A small servo has its position sensor in a pocket that opens downward, and this part closes the pocket and holds the sensor's 6 mm wafer up in its seat. Taking the output axis and the underside of the section above as datum, that section runs from x = -9.45 to 3.94 and is 7.9 mm wide; the pocket's ribs grip 6 mm parts, the wafer's underside is at z = 0.6, its three 0.5 mm tags hang down at y = -1.9 with 1 mm pitch, and a 0.9 mm shaft ends at z = 0.07 and pushes down when a horn is fitted. Two 1 mm screws pass at (3.05, ±3.05), a 6 mm motor stands at (-10.37, 0.15), and the tub below, to be located by this part, has its end wall's inner face at x = 3.4 and 4.2 mm free between its corner posts; 100,000 a year.

Closing, clamping and locating all fit in one flat moulding. It is PA6, 0.6 mm thick, and follows the outline of the section above.

A 6 mm spigot, 0.5 mm high, presses into the same ribs that centre the wafer. Three 0.5 mm pips on it reach 0.045 mm past the wafer's underside. They crush as the case is clamped and so hold the wafer without an exact thickness.

A 1.3 mm hole through the spigot clears the shaft, and the plate's own floor closes it. The shaft's foot meets that floor after 0.07 mm, so the push of fitting a horn ends there and not on the sensor.

The tags leave through a 2.7 x 0.6 mm slot. The inner end is cut to 6.2 mm diameter round the motor, and the screws pass 1.15 mm holes. Underneath, a lip 0.55 mm thick and 0.6 mm deep fits inside the tub's end wall with 0.05 mm of play.

The part in build123d (millimetres):

```python
"""Cover plate, drawn where it lies in the servo: the output axis is at x = 6.85, y = 0, and the underside of the section above at z = 6.4. The track is the sensor's wafer."""

import math
from build123d import *

def polar(radius, degrees, about=(0, 0)):
    return about[0] + radius * math.cos(math.radians(degrees)), about[1] + radius * math.sin(math.radians(degrees))


LENGTH, WIDTH, CORNER = 21.7, 8, 0.7
WALL = 0.6
DRAFT = 0.5
PLAY, FIT = 0.05, 0.2  # a side at lips, and in slots and pockets that only hold
LEAD_IN = 0.15
STEP_X = -2.6
UPPER_SEAM = 12.7
PLATE_Z = 5.8
PLATE_TOP = PLATE_Z + WALL
LIP, LIP_RISE = 0.55, 0.6  # locating lips behind the lower seam
CHANNEL_X, CHANNEL_WIDTH, CHANNEL_DEPTH = -6.85, 2.3, 0.75  # for the lead, in the back face
SCREW_X, SCREW_Y = 9.9, 3.05
SCREWS = [(x, y) for x in (-SCREW_X, SCREW_X) for y in (-SCREW_Y, SCREW_Y)]
SCREW_HOLE = 1.15
POST = 0.95  # from a screw's axis to the inner faces of its corner post
MOTOR_CENTRES, SHORT_CENTRES, OUTPUT_CENTRES = 2.66, 3.85, 4.3
MOTOR_ANGLE, SHORT_ANGLE = 153, 196  # of the motor from the short pin, and of the short pin from the gear pin
AXIS_X = (LENGTH - WIDTH) / 2
PIN_X = AXIS_X - OUTPUT_CENTRES
SHORT_PIN_AT = polar(SHORT_CENTRES, SHORT_ANGLE, (PIN_X, 0))
MOTOR_AT = polar(MOTOR_CENTRES, MOTOR_ANGLE, SHORT_PIN_AT)
MOTOR_D = 6
RIB_CRUSH = 0.09
SPIGOT = 0.6
TRACK_D = 6
TRACK_Z = PLATE_TOP + SPIGOT
CLAMP_PIPS, CLAMP_PIP_D, CLAMP_RADIUS, CLAMP_RISE = 3, 0.5, 2.55, 0.1  # on the spigot, crushed against the track
TAG_Y = -1.9
TAG_PITCH = 1
TAG_WIDTH = 0.5
SHAFT_FOOT = 0.9
BASE = (Align.CENTER, Align.CENTER, Align.MIN)


def level(z):
    return Plane.XY.offset(z)


def lean(height):
    """How far a drafted wall moves in over that height."""
    return height * math.tan(math.radians(DRAFT))


def drafted_block(length, width, wide_z, narrow_z, corner=0, at=(0, 0)):
    """A block of that size at wide_z, drafted toward narrow_z, with rounded upright edges."""
    with BuildPart() as block:
        with BuildSketch(Plane((*at, wide_z), x_dir=(1, 0, 0), z_dir=(0, 0, narrow_z - wide_z))):
            Rectangle(length, width)
        extrude(amount=abs(narrow_z - wide_z), taper=DRAFT)
        if corner:
            fillet(block.edges().group_by(Axis.Z)[1], corner)
    return block.part


def room(mouth, floor, wall, x0=-LENGTH, x1=LENGTH, channel=False):
    """The inside of the case from x0 to x1: within the walls and corner posts, and behind the lead's channel. It narrows from mouth to floor."""
    x0, x1 = max(x0, wall - LENGTH / 2), min(x1, LENGTH / 2 - wall)
    grown = wall + lean(abs(floor - mouth))
    post = POST + grown - WALL
    with BuildPart() as inside:
        add(drafted_block(x1 - x0, WIDTH - 2 * wall, mouth, floor, at=((x0 + x1) / 2, 0)))
        with Locations(*[(x + math.copysign(post, x), y + math.copysign(post, y)) for x, y in SCREWS]):
            add(drafted_block(4 * post, 4 * post, floor, mouth, post), mode=Mode.SUBTRACT)
        if channel:
            with Locations((CHANNEL_X + CHANNEL_WIDTH / 2 + WALL - LENGTH / 2, WIDTH - CHANNEL_DEPTH - grown)):
                add(drafted_block(LENGTH, WIDTH, floor, mouth, 1.5 * WALL), mode=Mode.SUBTRACT)
    return inside.part


def bore(d, z_mouth, z_end, lead_in=LEAD_IN):
    """A round hole along z with a lead-in at its mouth, as a solid to subtract."""
    way = math.copysign(lead_in, z_end - z_mouth)
    with BuildPart() as hole:
        with BuildSketch(Plane.XZ):
            Polygon((0, z_mouth), (d / 2 + lead_in, z_mouth), (d / 2, z_mouth + way), (d / 2, z_end), (0, z_end), align=None)
        revolve(axis=Axis.Z)
    return hole.part


inset = lean(UPPER_SEAM - PLATE_TOP)
with BuildPart() as plate:
    with BuildSketch(level(PLATE_Z)):
        RectangleRounded(LENGTH - 2 * inset, WIDTH - 2 * inset, CORNER)
        with Locations((STEP_X, 0)):
            Rectangle(LENGTH, 2 * WIDTH, align=(Align.MAX, Align.CENTER), mode=Mode.SUBTRACT)
        with Locations(MOTOR_AT):  # clears the motor
            Circle((MOTOR_D + FIT) / 2, mode=Mode.SUBTRACT)
        with Locations(*SCREWS):
            Circle(SCREW_HOLE / 2, mode=Mode.SUBTRACT)
    extrude(amount=WALL)
    with Locations((AXIS_X, 0, PLATE_TOP)):  # spigot, gripped by the same ribs as the track
        Cylinder(TRACK_D / 2, SPIGOT - CLAMP_RISE, align=BASE)
    chamfer(plate.edges().group_by(Axis.Z)[-1], LEAD_IN)
    with Locations((AXIS_X, 0, TRACK_Z - CLAMP_RISE)):  # its pips clamp the track in its seat
        with PolarLocations(CLAMP_RADIUS, CLAMP_PIPS, start_angle=90):
            Cylinder(CLAMP_PIP_D / 2, CLAMP_RISE + RIB_CRUSH / 2, align=BASE)
    with Locations((AXIS_X, 0)):  # the shaft's foot meets this floor when the horn is pushed on
        add(bore(SHAFT_FOOT + 2 * FIT, TRACK_Z - CLAMP_RISE, PLATE_TOP), mode=Mode.SUBTRACT)
    with BuildSketch(level(PLATE_Z)):  # the track's three tags pass here
        with Locations((AXIS_X, TAG_Y)):
            Rectangle(2 * TAG_PITCH + TAG_WIDTH + FIT, WALL)
    extrude(amount=TRACK_Z - CLAMP_RISE - PLATE_Z, mode=Mode.SUBTRACT)
    # Lip that locates the bottom section
    add(room(PLATE_Z, PLATE_Z - LIP_RISE, WALL + PLAY, x0=LENGTH / 2 - WALL - PLAY - LIP))
    chamfer(plate.edges().group_by(Axis.Z)[0], PLAY)

result = plate.part
```
